- Carries the left side of a tilting camera head in its yoke.
- Datum: yoke's inner face, 0; distances run towards the camera.
- Yoke: a 2.9 mm hole on the tilt axis. An M2.5 screw with thread lock comes through from outside and reaches 4.5 mm past the face.
- Bearing: type 685, 5 x 11 x 5 mm, from 2.5 to 7.5 mm. Its inner ring is about 6.9 mm across.
- The bearing's outer ring turns with the camera by 180°; the inner one stays with the yoke.
- Load: about 5 N across the axis.
- The head must come out of the yoke by undoing screws only.
- Exposed to rain.
- Yearly need: 250.

With 5 N at 5 mm from the yoke, bending is negligible. What matters is a square seat, a sound thread in a thin pin, and no rust beside a bearing. Stainless 303 gives all three and turns freely.

The pin is 7.5 mm long and ends flush with the bearing. Its shank is 4.97 mm, leaving 0.03 mm for a bonded fit in the ring. The bond sets after the screw is tight, so the bearing carries no end load from assembly.

At the yoke end a 6.8 mm collar, 2.2 mm long, gives the screw a wider face to pull against. It stops 0.3 mm short of the bearing and is smaller than the inner ring, so it cannot rub the seal.

The collar has two flats, 5.5 mm across and along its full 2.2 mm, so that the head comes out by its screws. With an axle that is round all over it may not: once the clamp slackens, the thread lock makes the axle turn with the screw on the bearing. The flats are set upright at fitting. With the lens level, a 2 mm thick spanner then holds them from below, in the 2.5 mm gap between yoke and bearing.

An M2.5 thread runs right through, which avoids a blind tap. The axle is turned, drilled, tapped, given its flats by a driven tool and parted off in one chucking, then passivated.

CAD program (CadQuery, mm):

```python
"""Tilt axle, with z = 0 on the yoke's inner face. Its screw draws the collar against the yoke."""

import cadquery as cq

YOKE_R = 43
YOKE_T = 5.5
YOKE_IN = YOKE_R - YOKE_T
TILT_BEARING, TILT_BEARING_AT = (5, 11, 5), 30  # 685
AXLE_D, AXLE_L, AXLE_COLLAR_D, AXLE_COLLAR_L, AXLE_EDGE = TILT_BEARING[0] - 0.03, YOKE_IN - TILT_BEARING_AT, 6.8, 2.2, 0.3
AXLE_FLATS = 5.5  # across the collar, for the spanner that holds the axle while its screw turns

r, collar = AXLE_D / 2, AXLE_COLLAR_D / 2
axle = (
    cq.Workplane("XZ")
    .polyline([(1.25, 0), (collar, 0), (collar, AXLE_COLLAR_L), (r, AXLE_COLLAR_L), (r, AXLE_L - AXLE_EDGE), (r - AXLE_EDGE, AXLE_L), (1.25, AXLE_L)])
    .close()
    .revolve(360, (0, 0), (0, 1))
)
flats = (
    cq.Workplane("XY")
    .pushPoints([(s * (AXLE_FLATS + AXLE_COLLAR_D) / 2, 0) for s in (-1, 1)])
    .rect(AXLE_COLLAR_D, AXLE_COLLAR_D)
    .extrude(AXLE_COLLAR_L)
)

result = axle.cut(flats)
```
